One round cable, 7 mm thick, leaves the side of a cast encoder cover. Fill the space between cable and cover so that hose water stays out, and keep the cable from kinking at the wall.

The hole is 9 mm. With zero at the cover's outside, the wall behind it is 3.9 to 4.3 mm thick, because its inside is curved. The piece is pushed in from outside before the cable's plug is fitted, and must stay there by itself.

Inside the cover, a metal ring 11 mm across is crimped on the cable. In a tug of 50 N it bears on the inner end of your piece. There is room for 3 mm inside the wall and 12 mm outside. The cover reaches about 100 °C. We use 20,000 a year.

Nitrile rubber, moulded as a grommet, can be pushed through the hole and springs back behind the wall.

The seal comes from squeeze. The bore is 6.6 mm for the 7 mm cable, and the body 9.2 mm for the 9 mm hole. A free wall of 1.3 mm is pressed into a space of 1.0 mm, a little over a fifth.

Outside, a flange of 12 mm stops the grommet at the wall. Inside, a barb 10 mm across catches behind it and tapers to 8.6 mm over 1.2 mm, to lead it in. Barb and flange stand 4.2 mm apart, close to the wall's thickness. In a tug the crimped ring is wider than the hole, so the wall takes the force and the rubber only cushions it.

A nose tapers from the flange to 8.4 mm across at 8 mm from the wall. It gets softer toward its end, so the cable bends gradually.

The model, in CadQuery:

```python
"""Encoder bush. A grommet: z = 0 is the outside of the wall, behind which its barb catches."""

import cadquery as cq

LEAD_D = 7
GRIP = 0.4
ENCODER_BUSH_D = 9
ENCODER_WALL = 4.2
BARB_L = 1.2

bore, hole, wall, flange, nose = LEAD_D - GRIP, ENCODER_BUSH_D, ENCODER_WALL, 12, 8
corners = [(bore, -wall - BARB_L), (hole - 0.4, -wall - BARB_L), (hole + 1, -wall), (hole + 0.2, -wall), (hole + 0.2, 0), (flange, 0), (flange, 0.8),
           (hole + 1, 1.5), (LEAD_D + 1.4, nose), (bore, nose)]

result = (
    cq.Workplane("XZ")
    .polyline([(d / 2, z) for d, z in corners])
    .close()
    .revolve(360, (0, 0, 0), (0, 1, 0))
)
```
